This piece joins the end of a robot's forearm beam to the output of the servo that rolls the wrist, 100 times a year. Counted from the elbow axis, the beam (slotted profile, 40 mm wide and 20 high) ends at 193 mm and has a slot for M5 nuts in each narrow side, with 5.3 mm holes in its floor at 167 and 181; the servo's output disc faces it at 200 mm, 26 mm across and 2.6 thick, with eight M2.5 holes on a 22 mm circle and a central boss 10 mm across and 3.5 high. It passes 10.6 N·m of twist when the servo stalls and 3.1 N·m of tilt with full payload, must not rock on the servo, and has to anchor a 3.6 mm cable that runs beneath the beam at about 158 mm.

The gap between beam and output disc is only 7 mm, and the screws for the disc have to go in from the beam's side. So the mount goes onto the servo first and then slides over the beam.

I sinter it in PA12: a 39 mm disc 7 mm thick, a collar round the beam's end, and a lug down each side. A 10.3 mm hole takes the boss. At stall each of the eight screws carries 10,600 / (8 × 11) = 120 N.

Nylon under those screws would creep and let the wrist rock. They clamp aluminium sleeves bedded in epoxy, in 4.6 mm holes with a 2.3 mm floor, and their heads end 1 mm short of the beam. The lugs have reamed 10 mm seats for larger pressed sleeves, so the M5 screws clamp metal as well.

A 3 mm strap under the beam, from 153 to 163 mm, ties the lugs together and gives the cable something to be tied to.

The model, in build123d:

```python
"""Roll mount. Caps the forearm beam and takes the horn of the roll servo, whose case turns with the wrist."""

from math import cos, radians, sin
from build123d import *

REAR_FOREARM = 200
FIT, LEAD_IN = 0.15, 0.6  # a side, in printed sockets and cut slots
BEAM_SLEEVE_HOLE, PRESS = 10, 0.05  # reamed seat, and interference in sintered nylon
SLEEVE, BEAM_SLEEVE = dict(shank=4.25, bore=2.8, length=2.5, flange=7, edge=0.15), dict(shank=BEAM_SLEEVE_HOLE + PRESS, bore=5.3, length=4.5, flange=11.5, edge=0.15)
SLEEVE_L = SLEEVE["length"]
SLEEVE_POCKET = SLEEVE["flange"] + 0.4
SLEEVE_HOLE, SLEEVE_BED = 4.6, 0.2
SLEEVE_FLOOR = SLEEVE_L - SLEEVE_BED
LARGE = dict(width=33.5, length=58.5, depth=44, nose=13.75, corner=3, seams=(10, 34), horn=26, horn_t=2.6, boss=10, boss_h=3.5, shaft=12, circle=22, horn_m=2.5,
             side_x=(-5, -37), side_depth=(14, 30), socket=(-36, 39))  # XM540
BEAM_H = 20
BEAM_W = 40
FORE_BEAM_END = 193
LUG_Y = BEAM_W / 2 + BEAM_SLEEVE["length"]  # outside of the lugs that clasp a beam
SHOE_H = 26
SOCKET_WALL = 3
ROLL_DISC, ROLL_COLLAR_X, ROLL_GROOVE = 39, 187, 0.8
ROLL_LUG = ((197, 10), (160, 10), (153, -10), (153, -16), (170, -16), (197, -3))
ROLL_SCREWS, STRAP_X, STRAP_T = (167, 181), (153, 163), 3
LUG_EYE, LUG_EYE_D = (166, -12), 3  # for a cable tie


def outline(points, plane=Plane.XY):
    """A polygon; a third number rounds that corner."""
    with BuildSketch(plane) as sketch:
        Polygon(*[p[:2] for p in points], align=None)
        for p in points:
            if len(p) > 2 and p[2]:
                fillet(sketch.vertices().sort_by_distance((p[0], p[1], 0))[0], p[2])
    return sketch.sketch


def panel(u0, u1, v0, v1, plane=Plane.XY, r=0):
    return outline([(u0, v0, r), (u1, v0, r), (u1, v1, r), (u0, v1, r)], plane)


def discs(points, d, plane=Plane.XY):
    with BuildSketch(plane) as sketch:
        with Locations(*points):
            Circle(d / 2)
    return sketch.sketch


def across(y):
    """The (x, z) plane at y; its normal is -y."""
    return Plane.XZ.offset(-y)


def ring_of(r, count, start=0, step=None):
    return [(r * cos(radians(start + k * (step or 360 / count))), r * sin(radians(start + k * (step or 360 / count)))) for k in range(count)]


def horn_holes(servo):
    return ring_of(servo["circle"] / 2, 8)


ORIGIN = [(0, 0)]

lug, low, face = LUG_Y - BEAM_W / 2 - FIT, min(z for x, z in ROLL_LUG), Plane.YZ.offset(REAR_FOREARM)
with BuildPart() as mount:
    extrude(discs(ORIGIN, ROLL_DISC, face), FORE_BEAM_END - REAR_FOREARM)
    chamfer(mount.edges().filter_by(GeomType.CIRCLE), 1)
    with BuildSketch(Plane.YZ.offset((REAR_FOREARM + FORE_BEAM_END) / 2)):  # groove round the rim
        Circle(ROLL_DISC / 2 + 1)
        Circle(ROLL_DISC / 2 - ROLL_GROOVE, mode=Mode.SUBTRACT)
    extrude(amount=ROLL_GROOVE / 2, both=True, mode=Mode.SUBTRACT)
    extrude(panel(-LUG_Y, LUG_Y, -SHOE_H / 2, SHOE_H / 2, Plane.YZ.offset(ROLL_COLLAR_X), SOCKET_WALL), ROLL_LUG[0][0] - ROLL_COLLAR_X)
    for y in (LUG_Y, lug - LUG_Y):
        extrude(outline(ROLL_LUG, across(y)), lug)
    extrude(panel(*STRAP_X, low, low + STRAP_T, Plane.XZ), LUG_Y, both=True)  # ties the lugs together and anchors the bus lead
    extrude(panel(-BEAM_W / 2 - FIT, BEAM_W / 2 + FIT, -BEAM_H / 2 - FIT, BEAM_H / 2 + FIT, Plane.YZ.offset(ROLL_COLLAR_X)), FORE_BEAM_END - ROLL_COLLAR_X, mode=Mode.SUBTRACT)
    extrude(discs([(x, 0) for x in ROLL_SCREWS], BEAM_SLEEVE_HOLE, Plane.XZ), LUG_Y, both=True, mode=Mode.SUBTRACT)
    extrude(discs([LUG_EYE], LUG_EYE_D, Plane.XZ), LUG_Y, both=True, mode=Mode.SUBTRACT)
    extrude(discs(ORIGIN, LARGE["boss"] + 2 * FIT, face), FORE_BEAM_END - REAR_FOREARM, mode=Mode.SUBTRACT)
    chamfer(mount.faces().sort_by(Axis.X)[-1].inner_wires()[0].edges(), LEAD_IN)
    extrude(discs(horn_holes(LARGE), SLEEVE_HOLE, face), -SLEEVE_FLOOR, mode=Mode.SUBTRACT)
    extrude(discs(horn_holes(LARGE), SLEEVE_POCKET, face.offset(-SLEEVE_FLOOR)), ROLL_COLLAR_X + SLEEVE_FLOOR - REAR_FOREARM, mode=Mode.SUBTRACT)

result = mount.part
```
